The wells over a pump's plungers are closed by soft plates, each with a 15 mm hole for looking in at the seals. Please design the cap for that hole. It keeps rain and spray out, and comes off and on by hand, often with wet gloves.

The datum is the plate's top. The plate is 4 mm thick round the hole, flat for about 27 mm across, and the space under it is open. Above it there is free air. The cap must stay put under a wash-down hose and the pump's vibration, but it holds no pressure. It meets water, traces of gear oil and sunlight, from frost to about 60 °C.

Each pump has three, so we need 900 a year. A lost cap should cost next to nothing to replace.

A cap that grips a hole and is pulled off by hand should be soft, so I mould it in one piece from thermoplastic elastomer.

A hollow stem does the gripping. It is 15.6 mm across at the plate's top and 15.4 mm at its tip, so it squeezes into the 15 mm hole by 0.4 to 0.6 mm. Its wall of about 1.5 mm gives way easily. It reaches 6 mm down, 2 mm past the plate. Above it, a 17 mm shoulder stops the cap on the plate.

The head is 26 mm across and 3 mm thick, with a rounded edge. Its rim hangs down but ends 4 mm above the plate: far enough to shed spray outside the stem, and high enough for a fingertip to get under.

The stem is open below, which keeps the walls fairly even and lets the mould's core come out.

The part in CadQuery (millimetres):

```python
"""Plug cap."""

import cadquery as cq

PLUG_HOLE = 15
CAP_D = 26

rim, stem = CAP_D / 2, PLUG_HOLE / 2

cap = (
    cq.Workplane("XZ")
    .polyline([
        (0, 10), (rim - 0.3, 10), (rim, 4), (rim - 2, 4), (rim - 2.3, 7), (stem + 1.2, 7), (stem + 1, 0), (stem + 0.3, 0), (stem + 0.2, -6),
        (stem - 1.2, -6), (stem - 1.4, 7), (0, 7),
    ])
    .close()
    .revolve(360, (0, 0), (0, 1))
    .faces(">Z")
    .edges()
    .fillet(3)
)

result = cap
```
